- Keeps a robot's torch cable from swinging away where it runs free between forearm and wrist.
- Cable: 16 mm thick. When straight, its axis is 46 mm from the forearm's flat seat and level with the seat's middle.
- As the wrist tips, the cable bows. Allow its axis 45 mm downward and 25 mm away from the seat. Upward it may leave the guide.
- The cable is a wear part and should go in from the side.
- Seat: milled pad, 16 mm long by 42 mm high, with two M3 threads 18 mm apart, one above the other.
- Side force from the cable up to 50 N.
- Spatter and heat from the arc; 1,500 a year.

Spatter would burn a plastic guide, so I cut this one from 8 mm S235 by laser and paint it.

The ring has an inner radius of 41 mm and is 7 mm wide. Its centre lies 50 mm from the seat and 20 mm below the cable's straight line, because the cable needs its room downward. The cable's axis can drop 20 + 41 − 8 = 53 mm and move about 30 mm outward. At the top, on the seat's side, the ring is open by about 40 mm. There the cable is laid in, and there it may rise. The corners at the opening have radii of 2.5 mm, but those lie only in the plate's outline. The cable also bends and rubs over the edges between the plate's two faces and the ring's inside, and square ones would cut its jacket. So the ring's edges are rounded to 2 mm on both faces: along the inside, round the opening, and on along the outside, where a cable that has risen may come down. A quarter-round cutter does it before painting, and may stop 5 mm short of the foot, where the cable doesn't come. The foot stays square: its two screws' heads are 5.5 mm wide, and rounding would leave them 4 mm of flat. The cable's jacket runs 46 − 8 − 17 = 21 mm from it, and bows away.

The cable's 50 N presses square to the ring, so its line passes through the ring's centre, at most 44.5 mm from any section: 50 × 44.5 / (8 × 7² / 6) = 34 MPa. With all four edges rounded it is about 40 MPa, still far below the 235 MPa at which S235 yields.

The foot is 36 mm high and 17 mm deep. Two 3.4 mm holes are drilled through it edgewise, with 2.3 mm of metal on both sides.

The model, in OpenSCAD:

```openscad
// Guide ring.

$fn = 96;

eps = 0.01;
CLEAR = 3.4;  // M3, ISO 273
GUIDE_THICK = 8;
GUIDE_RING = [41, 48];
GUIDE_ROUND = 2;  // on the ring's edges, over which the cable bends and rubs
GUIDE_CENTRE = [50, -20];
GUIDE_FOOT = 17;
GUIDE_SCREWS = [9, -9];
FOOT_WIDTH = 36;
CORNER = 2.5;
TIP = 8;  // from the ring's centre to its open end, along x

// The corners at the open end touch the inner and outer walls at these angles.
inner_r = GUIDE_RING[0] + CORNER;
outer_r = GUIDE_RING[1] - CORNER;
inner_angle = acos((TIP + CORNER) / inner_r);
outer_angle = acos((TIP + CORNER) / outer_r);
foot_angle = 180 - asin(-GUIDE_CENTRE[1] / GUIDE_RING[1]);  // inside the foot

module section(width) {
    translate([GUIDE_ROUND, GUIDE_ROUND])
        offset(r = GUIDE_ROUND, $fn = 48)
            square([width - 2 * GUIDE_ROUND, GUIDE_THICK - 2 * GUIDE_ROUND]);
}

module corner_post(radius, angle) {
    translate([radius * cos(angle), radius * sin(angle), 0])
        rotate_extrude()
            intersection() {
                translate([-CORNER, 0]) section(2 * CORNER);
                square([CORNER + 1, GUIDE_THICK]);
            }
}

module ring() {
    rotate([0, 0, foot_angle])
        rotate_extrude(angle = 360 + inner_angle - foot_angle, $fn = 240)
            translate([GUIDE_RING[0], 0])
                section(GUIDE_RING[1] - GUIDE_RING[0]);

    // Rounded open end
    hull() {
        corner_post(inner_r, inner_angle);
        corner_post(outer_r, inner_angle);
        corner_post(outer_r, outer_angle);
    }
}

// Stays square under the screws' heads
module foot() {
    linear_extrude(GUIDE_THICK)
        hull() {
            translate([0, -FOOT_WIDTH / 2])
                square([GUIDE_FOOT - CORNER, FOOT_WIDTH]);
            for (side = [-1, 1])
                translate([GUIDE_FOOT - CORNER, side * (FOOT_WIDTH / 2 - CORNER)])
                    circle(CORNER);
        }
}

difference() {
    union() {
        translate([GUIDE_CENTRE[0], GUIDE_CENTRE[1], 0]) ring();
        foot();
    }
    // Screws
    for (y = GUIDE_SCREWS)
        translate([-eps, y, GUIDE_THICK / 2])
            rotate([0, 90, 0])
                cylinder(d = CLEAR, h = GUIDE_FOOT + 2 * eps);
}
```
